A small wind turbine stands outdoors on a tubular steel pole. This part ends the pole and gives the generator a flat, square seat.

- Datum: the joint face at height 0, on the pole's axis.
- Pole: 76.1 mm outside, 5 mm wall, its square end at −5 mm.
- Generator neck above: flange 130 mm across, with a 67.5 mm pilot reaching down to −3 mm. It has six 9 mm holes on a 104 mm circle, the first at −75°, for M8 bolts with 16 mm washers.
- A tab washer 49 mm across, a lock nut and a cable gland hang through the middle.
- Storm load: 1,200 N from the side, 0.70 m above the joint. Braking adds 70 N m of torque.
- The joint also earths the generator through the pole.
- Rain and frost, −20 to +40 °C, with only a yearly look-over.
- 2,000 a year.

The storm puts 1,200 N × 0.70 m = 840 N m on this joint. Over six bolts at 52 mm radius, the worst one pulls 840 / (3 × 0.052) = 5.4 kN.

That bolt stands about 13 mm outside the pole's socket. On a strip 40 mm wide and 10 mm thick this gives 5,400 × 13.25 / 667 = 107 MPa, against 355 for S355. So a plain ring 10 mm thick is enough, cut from plate and turned all over.

A socket 77.5 mm wide and 5 mm deep centres the pole, whose end stops on its floor. The pole is welded in; the bolts' washers leave about 6 mm beside the pole for the bead.

The 68 mm bore centres the neck's pilot with 0.5 mm of play, which leaves room for zinc. Ring and pole are hot-dip galvanised together, then powder coated. The joint face stays free of powder so that it conducts. Its rims have 0.8 mm chamfers.

The part in build123d (millimetres):

```python
"""Pole flange."""

import math
from collections import namedtuple
from build123d import *

BoltCircle = namedtuple("BoltCircle", "radius count first d length")  # first: the angle of the first bolt; d and length are the bolt's
POLE_TOP, POLE_SOCKET_D = -5, 77.5  # EN 1092-1 bore for DN65; the pole stops on the socket's floor
FLANGE_D = 130
POLE_FLANGE_T = 10
FLANGE_CHAMFER = 0.8
FLANGE_BORE = 68
FLANGE_BOLTS = BoltCircle(radius=52, count=6, first=-75, d=8, length=45)
CLEARANCE = {4: 4.5, 5: 5.5, 6: 6.6, 8: 9, 12: 13.5}  # ISO 273
FLIP = Rot(180, 0, 0)
HANGING = (Align.CENTER, Align.CENTER, Align.MAX)


def polar(radius, angle, z=0):
    return Vector(radius * math.cos(math.radians(angle)), radius * math.sin(math.radians(angle)), z)


def circle_of(pattern, z=0, flip=False):
    """The places on a bolt circle, looking up, or down if flipped."""
    return [Pos(polar(pattern.radius, pattern.first + 360 * k / pattern.count, z)) * Rot(180 * flip, 0, 0) for k in range(pattern.count)]


with BuildPart() as flange:
    Cylinder(FLANGE_D / 2, POLE_FLANGE_T, align=HANGING)
    with Locations(Pos(0, 0, -POLE_FLANGE_T) * FLIP):
        CounterBoreHole(FLANGE_BORE / 2, POLE_SOCKET_D / 2, POLE_FLANGE_T + POLE_TOP)
    rims = flange.edges().filter_by(GeomType.CIRCLE).group_by(Axis.Z)
    chamfer(rims[0] + rims[-1], FLANGE_CHAMFER)
    with Locations(*circle_of(FLANGE_BOLTS)):
        Hole(CLEARANCE[FLANGE_BOLTS.d] / 2)

result = flange.part
```
